- Closes the rear of a servomotor frame and carries bearing, encoder and connector. IP65; 2,000 a year.
- Datum: seam with the housing, z rearward, y up, shaft axis in the middle.
- Housing: cross outline 142 across, arms 98; bore 133 x 6.5 deep; M5 threads at radius 75, 55° + 90°k; 4 mm dowel at 35°.
- Bearing 52 x 15, front face at z −17: 580 N across; must slide endwise against a 100 N wave spring, 2.4 high.
- Three 10 mm phase sockets with their plugs, and a sensor head, pass at radius 52: 30°, 150°, 270°, 330°.
- Encoder 45 x 24: two M3 screws at radius 36, above and below the axis, mounting plane z 10. Earth: M5 screw, radius 50, 210°.
- Connector: on top at y 70.3, z 19; M3 screws 19.8 square, 16 mm opening.
- Cover: at z 39, plug 132.92 x 6, M4 screws at radius 71 on the diagonals.

So many bosses, wells and ribs on one piece call for a casting, and 2,000 a year pays for a die: A380, with seats and holes machined after.

A 4 mm web parts the motor from the encoder chamber. In front of it a hub with six ribs holds the bearing in a 52 H7 bore. An O-ring in a 54.6 mm groove keeps the sliding outer ring from creeping round.

The cover's M4 holes reach out to radius 73. The housing's outline has only 72.8 on the diagonal, so the arms flare to about 106 mm in the first 10 mm. That leaves 2.3 mm outside the threads.

The M5 screws sit in cored wells outside the sealed chamber. Ribs under the connector's screws keep their M3 holes blind, since these lie outside its O-ring. The four ways at radius 52 are 15 mm wide. Two notches let the cover be levered off.

CAD program (FreeCAD, mm):

```python
"""Rear shield."""

import math
import FreeCAD as App
import Part
from FreeCAD import Vector

FRAME = 142
RIB_T = 2.5
RIB_DRAFT = 3
RIB_R = 2.5
CAST_R, POCKET_R, LEAD_IN = 1.5, 0.6, 0.5  # root radii of castings; chamfer of seats
REGISTER_D, REGISTER_PLAY, REGISTER_L, REGISTER_ID, REGISTER_DEPTH = 133, 0.08, 6, 127, 6.5
GLAND_D = 130.7
GLAND_W = 2
GLAND_FROM = 1.5
ORING_LEAD, ORING_LEAD_L = 0.5, 1.2
REAR_BEARING, REAR_BEARING_AT = (25, 52, 15), 197
CREEP_GLAND_D, CREEP_RING_AT = 54.6, 203  # an O-ring keeps the sliding outer ring from creeping round
WAVE_H = 2.4
ARM, ARM_BEVEL, ARM_FILL = 98, 4, 5  # the housing's cross, which the shield matches at the seam
SHIELD_AT = 214
SHIELD_SCREW_PCD = 150
SHIELD_SCREW_ANGLE = 55
DOWEL_ANGLE = 35
DOWEL_HOLE = 4.3
TAP_DRILL = {3: 2.5, 4: 3.3, 5: 4.2, 6: 5, 12: 10.2}
CLEAR = {3: 3.4, 4: 4.5, 5: 5.5, 6: 6.6}
COVER_TAP = (4, 8.5, 10.5)
CONNECTOR_TAP = (3, 5.5, 6.5)  # blind, because it lies outside the connector's O-ring
TAIL_R = 52
LEAD_ANGLES = (30, 150, 270)
SENSOR_R = 52
SENSOR_ANGLE = 330
SHIELD_L, SHIELD_DRAFT, SHIELD_FLARE = 39, 0.75, 10
SHIELD_ARM, SHIELD_BEVEL, SHIELD_FILL = 106, 3.5, 1.5
SHIELD_WEB, CHAMBER_FLOOR_D, CHAMBER_MOUTH_D = 4, 130, 131.8
SHIELD_HUB_ROOT_D, SHIELD_HUB_END_D, SHIELD_HUB_BORE, SHIELD_RIBS = 61, 60, 43, 6
WELL_FLOOR, WELL_D, WELL_DRAFT, WELL_TIPS = 6, 12.2, 1.5, [(30, 65, 6.5), (46, 55.5, 5.5)]
PRY_W, PRY_H, PRY_FLOOR, PRY_Y = 8, 1.5, 66.5, 20.5  # two notches for levering the cover off, outside its seal
LEAD_WAY_D, WAY_DRAFT = 15, 3
PAD_ROOT_D, PAD_END_D, PAD_END = 7.6, 6.6, 32.2  # ribs under the connector's screws
BOSS_DRAFT, MOUNT_BOSS_D, MOUNT_BOSS_R, MOUNT_BOSS_TOP = 4, 9, 36, 10
EARTH_BOSS_D, EARTH_BOSS_R, EARTH_BOSS_ANGLE, EARTH_BOSS_TOP = 12, 50, 210, 10
COVER_SCREW_PCD = 142
CONNECTOR_AT, CONNECTOR_SEAT, CONNECTOR_HOLE, CONNECTOR_PITCH = 233, 70.3, 16, 19.8
SEAT_W, SEAT_R, CONNECTOR_WAY_L = 28, 4.5, 10
AXIS = Vector(0, 0, 1)


def polar(r, angle):
    return r * math.cos(math.radians(angle)), r * math.sin(math.radians(angle))


def turned_by(point, angle):
    x, y = point
    c, s = polar(1, angle)
    return x * c - y * s, x * s + y * c


def circle_of(pcd, first, count=4):
    return [polar(pcd / 2, first + 360 * k / count) for k in range(count)]


def cross_outline(across, arm, bevel, fill):
    """The frame's cross: four arms with bevelled edges and filled inner corners."""
    a, b = across / 2, arm / 2
    corner = [(a, b - bevel), (a - bevel, b), (b + fill, b), (b, b + fill), (b, a - bevel), (b - bevel, a)]
    return [turned_by(p, 90 * k) for k in range(4) for p in corner]


def turned(points):
    """A turned shape, from (radius, z) corners."""
    corners = [Vector(x, 0, z) for x, z in points]
    return Part.Face(Part.makePolygon(corners + corners[:1])).revolve(Vector(0, 0, 0), AXIS, 360)


def polygon(corners, z):
    points = [Vector(x, y, z) for x, y in corners]
    return Part.makePolygon(points + points[:1])


def rounded_outline(arcs, z, inset=0.0):
    """A flat outline of arcs and the lines between them.

    Each arc is (x, y, radius, start, end), with the angles of its outward normals.
    The radius of a hollow arc is negative.
    """
    paths = []
    for x, y, r, start, end in arcs:
        path = []
        for angle in (start, (start + end) / 2, end):
            dx, dy = polar(r - inset, angle)
            path.append(Vector(x + dx, y + dy, z))
        paths.append(path)
    edges = []
    for path, following in zip(paths, paths[1:] + paths[:1]):
        edges.append(Part.Arc(*path).toShape())
        if path[2].distanceToPoint(following[0]) > 1e-6:
            edges.append(Part.LineSegment(path[2], following[0]).toShape())
    return Part.Wire(edges)


def rounded_square(x, y, width, radius):
    h = width / 2 - radius
    arcs = []
    for k in range(4):
        dx, dy = turned_by((h, h), 90 * k)
        arcs.append((x + dx, y + dy, radius, 90 * k, 90 * k + 90))
    return arcs


def register_profile(seat, way):
    """A register with its O-ring groove and lead-in, standing on z = seat toward way."""
    r, groove = (REGISTER_D - REGISTER_PLAY) / 2, GLAND_D / 2
    steps = [(r, 0), (r, GLAND_FROM), (groove, GLAND_FROM), (groove, GLAND_FROM + GLAND_W), (r, GLAND_FROM + GLAND_W),
             (r, REGISTER_L - ORING_LEAD_L), (r - ORING_LEAD, REGISTER_L), (0, REGISTER_L), (0, 0)]
    return [(x, seat + way * z) for x, z in steps]


def register_bore(mouth, way):
    """The bore that takes a register, from z = mouth toward way."""
    r = REGISTER_D / 2
    return [(x, mouth + way * z) for x, z in [(0, 0), (r + ORING_LEAD, 0), (r, ORING_LEAD_L), (r, REGISTER_DEPTH), (0, REGISTER_DEPTH)]]


def drill_point(d, angle=140):
    return d / 2 / math.tan(math.radians(angle / 2))


def tapped_hole(thread, depth, drilled):
    """A blind tapped hole, from z = 0 down."""
    core = TAP_DRILL[thread]
    return turned([(0, 0), (thread / 2, 0), (thread / 2, -depth), (core / 2, -depth), (core / 2, -drilled), (0, -drilled - drill_point(core))])


SHIELD_SCREWS = circle_of(SHIELD_SCREW_PCD, SHIELD_SCREW_ANGLE)
COVER_SCREWS = circle_of(COVER_SCREW_PCD, 45)
DOWEL = polar(SHIELD_SCREW_PCD / 2, DOWEL_ANGLE)
CONNECTOR_SCREWS = [(x * CONNECTOR_PITCH / 2, y * CONNECTOR_PITCH / 2) for x in (1, -1) for y in (1, -1)]
ENCODER_MOUNTS = circle_of(2 * MOUNT_BOSS_R, 90, 2)
EARTH_BOSS = polar(EARTH_BOSS_R, EARTH_BOSS_ANGLE)
LEAD_WAYS = [*[polar(TAIL_R, a) for a in LEAD_ANGLES], polar(SENSOR_R, SENSOR_ANGLE)]
HOUSING_OUTLINE = cross_outline(FRAME, ARM, ARM_BEVEL, ARM_FILL)
SHIELD_HUB_END = REAR_BEARING_AT - SHIELD_AT
SPRING_SEAT = SHIELD_HUB_END + REAR_BEARING[2] + WAVE_H


def well_outline(tips, screw, ease=0.1):
    """The outline round a screw's circle and two tips, each given as (x, y, diameter).

    The hollow corner where the two lobes meet is eased by a small radius.
    """
    x, y, d = screw
    normals = []
    for tx, ty, td in tips:
        along = math.degrees(math.atan2(ty - y, tx - x)) % 360
        spread = math.degrees(math.acos((d - td) / 2 / math.hypot(tx - x, ty - y)))
        normals.append((along - spread, along + spread))
    (start_a, end_a), (start_b, end_b) = normals
    (ax, ay, ad), (bx, by, bd) = tips
    half = math.radians((end_a - start_b) / 2)
    dx, dy = polar((d / 2 + ease) / math.cos(half), (end_a + start_b) / 2)
    return [(x, y, d / 2, end_b - 360, start_a),
            (ax, ay, ad / 2, start_a, end_a),
            (x + dx, y + dy, -ease, end_a, start_b),
            (bx, by, bd / 2, start_b, end_b)]


def tapered_core(arcs, mouth, floor, draft, radius):
    inset = abs(floor - mouth) * math.tan(math.radians(draft))
    core = Part.makeLoft([rounded_outline(arcs, mouth), rounded_outline(arcs, floor, inset)], True, True)
    return core.makeFillet(radius, [e for e in core.Edges if abs(e.CenterOfMass.z - floor) < 1e-4])


def corner_pockets(outline, mouth, floor, draft):
    """The cores that hollow the four corners of a casting, outside its register."""
    core = tapered_core(outline, mouth, floor, draft, POCKET_R)
    pair = [core, core.mirror(Vector(0, 0, 0), Vector(1, -1, 0))]
    return [c.rotated(Vector(0, 0, 0), AXIS, 90 * k) for k in range(4) for c in pair]


def rib_pockets(ribs, hub_d, mouth, floor):
    """The cores between hub and register. What they leave standing are the ribs."""
    step = 360 / ribs
    outer, inner = REGISTER_ID / 2 - RIB_R, hub_d / 2 + RIB_R
    a, b = [math.degrees(math.asin((RIB_T / 2 + RIB_R) / r)) for r in (outer, inner)]
    arcs = [(*polar(outer, a), RIB_R, -90, a),
            (0, 0, REGISTER_ID / 2, a, step - a),
            (*polar(outer, step - a), RIB_R, step - a, step + 90),
            (*polar(inner, step - b), RIB_R, step + 90, step - b + 180),
            (0, 0, -hub_d / 2, step - b + 180, b + 180),
            (*polar(inner, b), RIB_R, b + 180, 270)]
    core = tapered_core(arcs, mouth, floor, RIB_DRAFT, CAST_R)
    return [core.rotated(Vector(0, 0, 0), AXIS, step * k) for k in range(ribs)]


SHIELD_BOSSES = ((ENCODER_MOUNTS, MOUNT_BOSS_D, MOUNT_BOSS_TOP, 3), ([EARTH_BOSS], EARTH_BOSS_D, EARTH_BOSS_TOP, 5))


def shield_outline(z):
    """The rear section's cross, which its draft narrows toward the cover."""
    lean = 2 * z * math.tan(math.radians(SHIELD_DRAFT))
    return cross_outline(FRAME - lean, SHIELD_ARM - lean, SHIELD_BEVEL, SHIELD_FILL)


def shield_body():
    """The rear shield before its bores and holes. It flares out from the housing's outline."""
    body = Part.makeLoft([polygon(HOUSING_OUTLINE, 0), *[polygon(shield_outline(z), z) for z in (SHIELD_FLARE, SHIELD_L)]], True, True)
    # encoder chamber
    body = body.cut(Part.makeCone(CHAMBER_FLOOR_D / 2, CHAMBER_MOUTH_D / 2, SHIELD_L - SHIELD_WEB, Vector(0, 0, SHIELD_WEB)))
    # bosses for the encoder's spring mount and the earth screw; their tops are spot-faced and stay bare
    bosses = []
    for places, d, top, _ in SHIELD_BOSSES:
        height = top - SHIELD_WEB
        end_r = d / 2 - height * math.tan(math.radians(BOSS_DRAFT))
        bosses += [Part.makeCone(d / 2, end_r, height, Vector(x, y, SHIELD_WEB)) for x, y in places]
    body = body.fuse(bosses).removeSplitter()
    body = body.makeFillet(CAST_R, [e for e in body.Edges if isinstance(e.Curve, Part.Circle) and abs(e.CenterOfMass.z - SHIELD_WEB) < 1e-4])
    pads = [Part.makeCone(PAD_ROOT_D / 2, PAD_END_D / 2, PAD_END - SHIELD_WEB,
                          Vector(side * CONNECTOR_PITCH / 2, CHAMBER_FLOOR_D / 2, SHIELD_WEB)) for side in (1, -1)]
    body = body.fuse(pads).removeSplitter()
    # register, bearing hub and ribs in front
    body = body.fuse(turned(register_profile(0, -1))).removeSplitter()
    hub = Part.makeCone(SHIELD_HUB_END_D / 2, SHIELD_HUB_ROOT_D / 2, -SHIELD_HUB_END - REGISTER_L, Vector(0, 0, SHIELD_HUB_END))
    body = body.fuse(hub).removeSplitter()
    body = body.cut(rib_pockets(SHIELD_RIBS, SHIELD_HUB_ROOT_D, -REGISTER_L, 0))
    # ways for the sockets of the phases and the sensor
    way_r = LEAD_WAY_D / 2 + SHIELD_WEB * math.tan(math.radians(WAY_DRAFT))
    body = body.cut([Part.makeCone(LEAD_WAY_D / 2, way_r, SHIELD_WEB, Vector(x, y, 0)) for x, y in LEAD_WAYS])
    # eight cored wells outside the sealed chamber: four take the screws, one the dowel
    well = well_outline(WELL_TIPS, (*SHIELD_SCREWS[0], WELL_D))
    body = body.cut(corner_pockets(well, SHIELD_L, WELL_FLOOR, WELL_DRAFT))
    # pry notches
    square = rounded_square(PRY_FLOOR + PRY_W / 2, PRY_Y, PRY_W, CAST_R)
    flare = PRY_H * math.tan(math.radians(BOSS_DRAFT))
    notch = Part.makeLoft([rounded_outline(square, SHIELD_L - PRY_H), rounded_outline(square, SHIELD_L, -flare)], True, True)
    body = body.cut([notch, notch.rotated(Vector(0, 0, 0), AXIS, 180)])
    return body.removeSplitter()


bore = REAR_BEARING[1] / 2
shield = shield_body()
# the cover's register bore, the seat of bearing and wave spring, and the holes along the axis
shield = shield.cut(turned(register_bore(SHIELD_L, -1)))
shield = shield.cut(turned([(0, SHIELD_HUB_END), (bore + LEAD_IN, SHIELD_HUB_END), (bore, SHIELD_HUB_END + LEAD_IN), (bore, SPRING_SEAT),
                            (SHIELD_HUB_BORE / 2, SPRING_SEAT), (SHIELD_HUB_BORE / 2, SHIELD_WEB), (0, SHIELD_WEB)]))
shield = shield.cut(Part.makeCylinder(CREEP_GLAND_D / 2, GLAND_W, Vector(0, 0, CREEP_RING_AT - SHIELD_AT - GLAND_W / 2)))
holes = []
for places, _, top, thread in SHIELD_BOSSES:
    holes += [Part.makeCylinder(thread / 2, top, Vector(x, y, 0)) for x, y in places]
holes += [Part.makeCylinder(CLEAR[5] / 2, WELL_FLOOR, Vector(x, y, 0)) for x, y in SHIELD_SCREWS]
holes.append(Part.makeCylinder(DOWEL_HOLE / 2, WELL_FLOOR, Vector(*DOWEL, 0)))
holes += [tapped_hole(*COVER_TAP).translated(Vector(x, y, SHIELD_L)) for x, y in COVER_SCREWS]
shield = shield.cut(holes)
# milled seat for the connector
seat = App.Placement(Vector(0, CONNECTOR_SEAT, CONNECTOR_AT - SHIELD_AT), App.Rotation(Vector(1, 0, 0), -90))
milled = Part.Face(rounded_outline(rounded_square(0, 0, SEAT_W, SEAT_R), 0)).extrude(Vector(0, 0, 1))
shield = shield.cut(milled.transformed(seat.toMatrix()))
way = Part.makeCylinder(CONNECTOR_HOLE / 2, CONNECTOR_WAY_L, Vector(0, 0, -CONNECTOR_WAY_L))
shield = shield.cut(way.transformed(seat.toMatrix()))
taps = [tapped_hole(*CONNECTOR_TAP).translated(Vector(x, y, 0)) for x, y in CONNECTOR_SCREWS]
shield = shield.cut([tap.transformed(seat.toMatrix()) for tap in taps])

result = shield.removeSplitter()
Part.show(result)
```
